This ring sits inside a lathe chuck, turns under hand torque and moves three jaws equally; the grip must hold when the torque is gone. Depths are from the chuck's front face.

- Jaws at 0, 120 and 240°: teeth 3.4 mm thick at 7 mm pitch, each jaw's a third of a pitch further out than the last's, tips 18.8 mm deep, roots 15.7 mm. Inner flanks are hollow, R50; outer flanks round, R23. 10.3 kN a jaw.
- Runs on a 44.97 mm hub, between a floor 15.95 mm deep and a ring 29.05 mm deep (64 mm across), inside a 100.5 mm recess.
- Driven 5:1 by three 8-tooth bevel pinions on radial axes 36.5 mm deep: pitch diameter 20 mm at radius 50, pressure angle 31°, teeth from radius 33 outward, 9.8 kN tooth load.
- At 4,500 rpm the whole chuck may be 74 g·mm out of balance.
- Greased each shift.
- 3,000 a year.

A flat square thread at 7 mm pitch does the work. It makes 3.2 turns from radius 25.4 to 47.6 mm, so its lead angle stays between 1.3 and 2.5°. Friction locks it. The thread is 3.5 mm wide, which leaves the 3.4 mm teeth 0.1 mm of play, and its ends are round to lead them in. Six tangent arcs make each turn, so ordinary milling and grinding can follow it.

The back carries 40 bevel teeth. Their gaps are straight-sided vees with an R0.75 root, milled toward the common apex and left as cut.

Sliding flanks need a hard skin and the teeth a tough core, hence 16MnCr5: a forged ring, turned, milled and case hardened. Bore, faces and spiral flanks are then ground.

The spiral is heavier on one side. A pocket 4 mm wide and 5.5 mm deep over 90° of the back removes about 200 g·mm to offset it.

CAD program (CadQuery, mm):

```python
"""Scroll."""

from math import atan, cos, hypot, pi, radians, sin, tan
import cadquery as cq

BREAK = 0.3
FILLET = 0.5
BODY_R = 62.5
JOINT_Z = -36.5
HUB_R = 22.5
SCROLL_R, CREST_Z, GROOVE_Z, THRUST_Z = 50, -16, -19.5, -29
PITCH, THREAD_W = 7, 3.5  # self-locking, lead angle 1.3 to 2.5 degrees
THREAD_START, THREAD_END, ARCS = 25.4, 1140, 6  # first radius, degrees of thread, arcs a turn
POCKET_R, POCKET_W, POCKET_DEPTH, POCKET_START, POCKET_ARC = 27.5, 4, 5.5, -53, 90  # balances the spiral
MODULE, PINION_TEETH, SCROLL_TEETH = 2.5, 8, 40
TOE_R, HEEL_R, ROOT_FILLET = 33, 48.5, 0.75  # ends of the scroll's tooth tips, and its root radius
PRESSURE = 31  # eight teeth free of undercut; a 60 degree cutter leaves this on the root cone
SCROLL_TIP = 0.95
BACKLASH = 0.16
RATIO = SCROLL_TEETH / PINION_TEETH
CONE, CONE_L = atan(1 / RATIO), hypot(PINION_TEETH, SCROLL_TEETH) / 2  # the pinion's pitch cone, its length in modules
SCROLL_SLOPE = tan(CONE - atan(SCROLL_TIP / CONE_L))
VEE_ANGLE = CONE + atan((pi / 2 + BACKLASH) / 2 / tan(radians(PRESSURE)) / CONE_L)


def polar(r, angle):
    return cq.Vector(r * cos(radians(angle)), r * sin(radians(angle)))


def spiral(angle, offset=0):
    """The point of the scroll's thread whose normal points along angle; offset is outward from the thread's middle."""
    step, side = 360 / ARCS, PITCH / ARCS
    arc = angle // step + 0.5
    return polar(side / 2 / sin(pi / ARCS), arc * step + 90) + polar(THREAD_START + arc * side + offset, angle)


step, half = 360 // ARCS, THREAD_W / 2
# One bevel tooth gap: a round-bottomed vee that runs toward the gears' common apex
flank = polar(4 * MODULE, 90 - PRESSURE)
vee = (
    cq.Sketch()
    .polygon([(0, 0), (flank.x, flank.y), (-flank.x, flank.y), (0, 0)])
    .vertices("<Y")
    .fillet(ROOT_FILLET)
)
gap = (
    cq.Workplane(cq.Plane((0, 0, JOINT_Z), (0, -1, 0), (cos(VEE_ANGLE), 0, sin(VEE_ANGLE))))
    .workplane(offset=HUB_R)
    .placeSketch(vee)
    .extrude(BODY_R - HUB_R)
)
gaps = cq.Workplane("XY").polarArray(0, 0, 360, SCROLL_TEETH).eachpoint(lambda loc: gap.val().moved(loc))

inner, outer = POCKET_R - POCKET_W / 2, POCKET_R + POCKET_W / 2
pocket_middle, pocket_end = POCKET_START + POCKET_ARC / 2, POCKET_START + POCKET_ARC
start = polar(inner, POCKET_START)
pocket = (
    cq.Workplane("XY", origin=(0, 0, THRUST_Z))
    .moveTo(start.x, start.y)
    .threePointArc(polar(inner, pocket_middle), polar(inner, pocket_end))
    .sagittaArc(polar(outer, pocket_end), POCKET_W / 2)
    .threePointArc(polar(outer, pocket_middle), polar(outer, POCKET_START))
    .sagittaArc(start, POCKET_W / 2)
    .close()
    .extrude(POCKET_DEPTH)
    .faces(">Z")
    .edges()
    .fillet(FILLET)
)

scroll = (
    cq.Workplane("XZ")
    .polyline([
        (HUB_R, GROOVE_Z - BREAK), (HUB_R + BREAK, GROOVE_Z), (SCROLL_R, GROOVE_Z), (SCROLL_R, JOINT_Z + SCROLL_R / RATIO),
        (HEEL_R, JOINT_Z + HEEL_R * SCROLL_SLOPE), (TOE_R, JOINT_Z + TOE_R * SCROLL_SLOPE), (TOE_R, THRUST_Z),
        (HUB_R + BREAK, THRUST_Z), (HUB_R, THRUST_Z + BREAK)])
    .close()
    .revolve(360, (0, 0, 0), (0, 1, 0))
    .cut(gaps)
    .cut(pocket)
)

# The spiral; its round ends lead into the jaws' teeth
start = spiral(0, -half)
thread = cq.Workplane("XY", origin=(0, 0, GROOVE_Z)).moveTo(start.x, start.y)
for angle in range(0, THREAD_END, step):
    thread = thread.threePointArc(spiral(angle + step / 2, -half), spiral(angle + step, -half))
thread = thread.sagittaArc(spiral(THREAD_END, half), half)
for angle in range(THREAD_END, 0, -step):
    thread = thread.threePointArc(spiral(angle - step / 2, half), spiral(angle - step, half))
thread = thread.sagittaArc(start, half).close().extrude(CREST_Z - GROOVE_Z)

result = (
    scroll.union(thread)
    # the foot of the thread, without the full circles at the rim and the bore
    .edges()
    .filter(lambda e: abs(e.Center().z - GROOVE_Z) < 1e-3 and e.Length() < 2 * pi * HUB_R)
    .fillet(FILLET)
    .faces(">Z")
    .edges()
    .chamfer(BREAK)
)
```
